On the tip of a fixed spindle, this piece holds a disc spring that pushes a bearing's inner ring back with 1,520 N. Take the tip's end face as zero and count forwards. The inner ring's face is at 0.75 mm; on it stands the disc spring, 31.5 × 16.3 mm and 1.65 mm high as fitted, then a shim of 16.1 × 22 × 1.5 mm. An M5 × 12 socket head cap screw, its head 8.5 mm across and 5 mm high, goes into the tip, whose thread starts 4 mm down; it clamps with about 5 kN. From 1.5 mm forwards a 36 mm bore turns round all this, and grease must pass along it. A turning plug ends 8 mm ahead of the tip. Until the screw is in, the piece lies loose in that bore, and the screw still has to find its hole. We build 3,000 a year.

The spring's height must not depend on how hard the screw is tightened, so the cap seats solid on the tip. It is turned from C45: a flange 3.1 mm thick and a spigot 3.9 mm long. Spigot end and shim seat are cut in one chucking, because the distance between them sets the spring.

The 15.8 mm spigot centres both shim and disc spring, with 0.15 and 0.25 mm a side. In a plain corner the shim could not lie flat: a turned radius of 0.2 mm reaches 0.05 mm under a centred shim, and even 0.1 mm would catch one that lies against the spigot. So a groove 1 mm wide and 0.3 mm deep runs round the spigot's foot and takes the radius in. It is cut into the spigot and not the flange, which leaves the seat whole under the shim's inner edge, where the spring presses. The 1.5 mm shim still has 0.5 mm of full spigot to centre it. The wall inside the groove is 2.6 mm thick and carries only the spring's 1,520 N, about 15 MPa.

A counterbore 10 mm wide and 5 mm deep sinks the screw's head flush. The cap is 7 mm long and stays 1 mm clear of the plug. The 2 mm floor lets the screw engage 6 mm of thread. Under the head, 5 kN on 33 mm² is about 150 MPa, which C45 carries.

The flange is 34 mm across, wider than the shim needs. In the 36 mm bore it keeps the loose cap within 1 mm of the axis and still lets grease past.

The model, in CadQuery:

```python
"""Spring cap. The front face, towards the plug, lies on z = 0; the spigot's end, on the tip, lies on z = 7.

Places named _AT count backwards from a point 21.5 mm ahead of the tip's end face.
"""

import cadquery as cq

FRONT_W = 15.25
DISC_FREE = 2.15
DISC_H = DISC_FREE - 0.5  # 1520 N on the bearing's inner ring; at full load its rollers push back with 1340 N
BOLT_HEAD_H = 5
SHIM_BORE = 16.1
SHIM_T = 1.5
EDGE = 0.5  # chamfer on edges that a hand or a bearing meets
GREASE_D = 36  # room round the disc spring
CAP_AT = 14.5
THRUST_AT = 36
FRONT_AT = THRUST_AT - FRONT_W  # the face of the bearing's inner ring
SHIM_AT = FRONT_AT - DISC_H - SHIM_T
TIP_AT = FRONT_AT + 0.75
CAP_D, CAP_SPIGOT_D = GREASE_D - 2, SHIM_BORE - 0.3  # the rim keeps it near the axis until the screw is in
CAP_L, CAP_FLANGE = TIP_AT - CAP_AT, SHIM_AT - CAP_AT
CAP_HOLE, CAP_COUNTERBORE = 5.5, 10  # ISO 273, DIN 974
CAP_GROOVE_W, CAP_GROOVE_D = 1, CAP_SPIGOT_D - 0.6  # round the spigot's foot, so that the shim lies flat
CAP_CORNER_R = 0.2  # in the groove, clear of the shim

# the two circles at the bottom of the groove
groove_corners = cq.selectors.BoxSelector(
    (-CAP_GROOVE_D / 2 - 0.1, -CAP_GROOVE_D / 2 - 0.1, CAP_FLANGE - 0.1),
    (CAP_GROOVE_D / 2 + 0.1, CAP_GROOVE_D / 2 + 0.1, CAP_FLANGE + CAP_GROOVE_W + 0.1),
    boundingbox=True,
) & cq.selectors.TypeSelector("CIRCLE")

cap = (
    cq.Workplane("XY")
    .circle(CAP_D / 2)
    .extrude(CAP_FLANGE)
    .edges("%CIRCLE")
    .chamfer(EDGE)
    .faces(">Z")
    .workplane()
    .circle(CAP_GROOVE_D / 2)
    .extrude(CAP_GROOVE_W)
    .faces(">Z")
    .workplane()
    .circle(CAP_SPIGOT_D / 2)
    .extrude(CAP_L - CAP_FLANGE - CAP_GROOVE_W)
    .edges(groove_corners)
    .fillet(CAP_CORNER_R)
    .faces(">Z")
    .edges()
    .chamfer(EDGE)
    .faces("<Z")
    .workplane()
    .cboreHole(CAP_HOLE, CAP_COUNTERBORE, BOLT_HEAD_H)
)

result = cap
```
